When a robot's forearm folds too far, its lever must land on a rubber stop, and this part holds that stop at the right height. It stands on a 10 mm plate with an M5 thread. The lever swings past between 25 and 35 mm above the plate, and from 35 mm up the forearm's tube passes over the stop, so the screw's head must end below that. The stop is a rubber ring, 12 mm outside and 5 mm high, on a metal core of 8 mm with a 5.2 mm bore, and it has to lie wholly within the lever's thickness. The joint can press with 20 N m at a radius of 88 mm, which is 227 N sideways. Only the rubber may touch the lever. One is needed a year.

The stop is 5 mm high and the lever 10 mm, so a pillar of 26 mm puts the rubber from 26 to 31 mm, inside the lever's path.

The pillar's top then overlaps the lever by 1 mm in height. It must be slimmer than the rubber, and a plain sleeve of 10 mm would stand back by only 1 mm all round. That is too little. Squeezed by 1 mm, the rubber meets the lever over some 6.6 × 5 mm = 33 mm², where 227 N makes 6.9 MPa; natural rubber of 60 Shore, pressed to half its 2 mm wall, bears only about 4 MPa. So at full push the lever would strike such a sleeve. The pillar's top 2 mm are therefore turned down to 8 mm, the core's size, and the step lies 1 mm below the lever. The screw's head, 9.5 mm wide, also stands in the lever's path and is turned down to 8 mm too, before it is fitted. Neither then holds the rubber ring endwise, as its hole is also 8 mm, so the ring is glued to its core. Whether the rubber then keeps the lever off the metal under 227 N is to be tested.

Apart from that step a plain sleeve is enough, turned from cold-drawn C45 steel bar with a 5.5 mm bore, and zinc-plated against rust. The model below shows neither the screw with its turned-down head nor the glued ring. One M5 × 40 button head screw clamps core, pillar and plate. Its head is 2.75 mm high and ends at 33.75 mm, under the forearm's tube; a cap head of 5 mm would hit the tube. The push tips the pillar with 227 N × 28.5 mm = 6.5 N m. Its foot stays closed at about 3.8 kN of clamp, which an M5 screw gives at some 4 N m. The same clamp presses the core onto the pillar's turned-down top, where the chamfers leave a face from 6.3 to 7.2 mm across, or 9.5 mm². That makes 400 MPa. 6061 yields at some 275 MPa and cold-drawn C45 at some 500 MPa, so the pillar is of steel, at 7 g more.

The part in FreeCAD (millimetres):

```python
"""Stop pillar."""

import FreeCAD as App
import Part
from FreeCAD import Vector

CLEAR = {2: 2.4, 3: 3.4, 4: 4.5, 5: 5.5, 6: 6.6, 8: 9, 10: 10.2}  # clearance holes
LEAD_IN = 0.4  # chamfer on turned edges

PILLAR_L = 26
STOP_CORE, PILLAR_NECK = 8, 2  # the pillar's top is turned down to the core's diameter over this length, to stand back from the lever
PILLAR_R, CORE_R, BORE_R = 10 / 2, STOP_CORE / 2, CLEAR[5] / 2
PILLAR_OUTSIDE = [
    (PILLAR_R - LEAD_IN, 0),
    (PILLAR_R, LEAD_IN),
    (PILLAR_R, PILLAR_L - PILLAR_NECK),
    (CORE_R, PILLAR_L - PILLAR_NECK),
    (CORE_R, PILLAR_L - LEAD_IN),
    (CORE_R - LEAD_IN, PILLAR_L),
]
PILLAR_BORE = [
    (BORE_R + LEAD_IN, 0),
    (BORE_R, LEAD_IN),
    (BORE_R, PILLAR_L - LEAD_IN),
    (BORE_R + LEAD_IN, PILLAR_L),
]


def half_section(outside, bore):
    """Half the section of a turned piece."""
    points = [Vector(r, 0, z) for r, z in outside + bore[::-1]]
    return Part.Face(Part.makePolygon(points + points[:1]))


def make_stop_pillar():
    half = half_section(PILLAR_OUTSIDE, PILLAR_BORE)
    return half.revolve(Vector(0, 0, 0), Vector(0, 0, 1), 360)


result = make_stop_pillar()
Part.show(result)
```
